Twelve openings in the inner cover of a sealed drive must be closed after it is filled with helium. Eleven are screw dimples, 5.7 mm across at the cover's outer face and 0.65 mm deep, with a screw head 0.15 mm below that face. The twelfth is a plain 1.5 mm filling hole. One part should serve them all.

A second cover is welded on later, with its inner face 0.15 mm above this one. The adhesive film between the covers has 8.4 mm holes centred on the openings. The nearest cover edge is 4.4 mm from a dimple's centre.

The seal has to keep the gas in only until the weld is made, at room temperature, with 0.8 bar absolute inside. We need 60 million a year, placed by machine.

A round disc needs no turning to position, which suits machine placing. I make it 7.6 mm across. It laps the 5.7 mm dimple by 0.95 mm all round and leaves 0.4 mm to the edge of the film's hole for placing error. On the 1.5 mm filling hole the lap is 3 mm, so the same disc serves there.

The thickness is 0.1 mm, which leaves 0.05 mm under the outer cover. The screw heads lie below the face, so the disc stays flat.

It is aluminium 1050-H14 foil with an adhesive back. Metal foil stops helium where a plastic film would let it through, so only the thin ring of adhesive can leak. It is blanked from strip in one stroke.

CAD program (FreeCAD, mm):

```python
"""Cover seal."""

import FreeCAD as App
import Part
from FreeCAD import Vector

SEAL_T = 0.1
SEAL_D = 7.6

result = Part.makeCylinder(SEAL_D / 2, SEAL_T)
Part.show(result)
```
